Across the front of a wheeled robot's base frame, one member must hold the two drive wheels in line; 50 are needed a year, for dry indoor use. Measured from the drive axle (y rearwards, z up from the ground), it lies on a steel floor plate at z 54 and joins the rear edges of two 8 mm steel motor plates, at y 56, x ±218 to ±226 and z 54 to 120; two 3 mm side walls at x ±129 to ±132 will be cut to meet its rear face, and electronics begin at y 90. Each wheel can load its axle with 800 N upwards and 40 N m of drive torque, and on an uneven floor one wheel may take this alone.

The wheels sit ahead of the beam, so they twist it as well as bend it. With the beam's middle 71 mm behind the axle, one wheel gives 800 × 0.071 + 40 = 97 N m.

That calls for a closed section. A rectangular tube of 30 × 50 × 2 mm encloses 28 × 48 mm at mid-wall, so the shear stress is 97,000 / (2 × 1,344 × 2) = 18 MPa. The same metal as an open profile would see about 480 MPa and yield.

S235 welds to the plates around it. The tube is stock, sawn square to 452 mm, so its ends finish flush with the outer faces of the motor plates. Standing 50 mm high, it gives each plate a long upright weld, and at 30 mm deep it stops 4 mm short of the electronics. It needs no holes.

The model, in FreeCAD:

```python
"""Frame beam, drawn about its own middle, which lies 71 behind the drive axle and 79 above the ground.

Here x points rearwards (the brief's y), y points up (the brief's z) and z runs across the robot (the brief's x).
"""

import FreeCAD as App
import Part
from FreeCAD import Vector

MOUNT_T = 8
BEAM_W, BEAM_H, BEAM_WALL = 30, 50, 2  # a closed tube, since the wheels twist it
MOUNT_X = 218


def rounded(width, height, radius, start, end):
    """A centred bar between two heights, with its long edges rounded."""
    bar = Part.makeBox(width, height, end - start, Vector(-width / 2, -height / 2, start))
    return bar.makeFillet(radius, [e for e in bar.Edges if e.BoundBox.ZLength > 1])


end = MOUNT_X + MOUNT_T
outer = rounded(BEAM_W, BEAM_H, 2 * BEAM_WALL, -end, end)
inner = rounded(BEAM_W - 2 * BEAM_WALL, BEAM_H - 2 * BEAM_WALL, BEAM_WALL, -end, end)
beam = outer.cut(inner)

result = beam
Part.show(result)
```
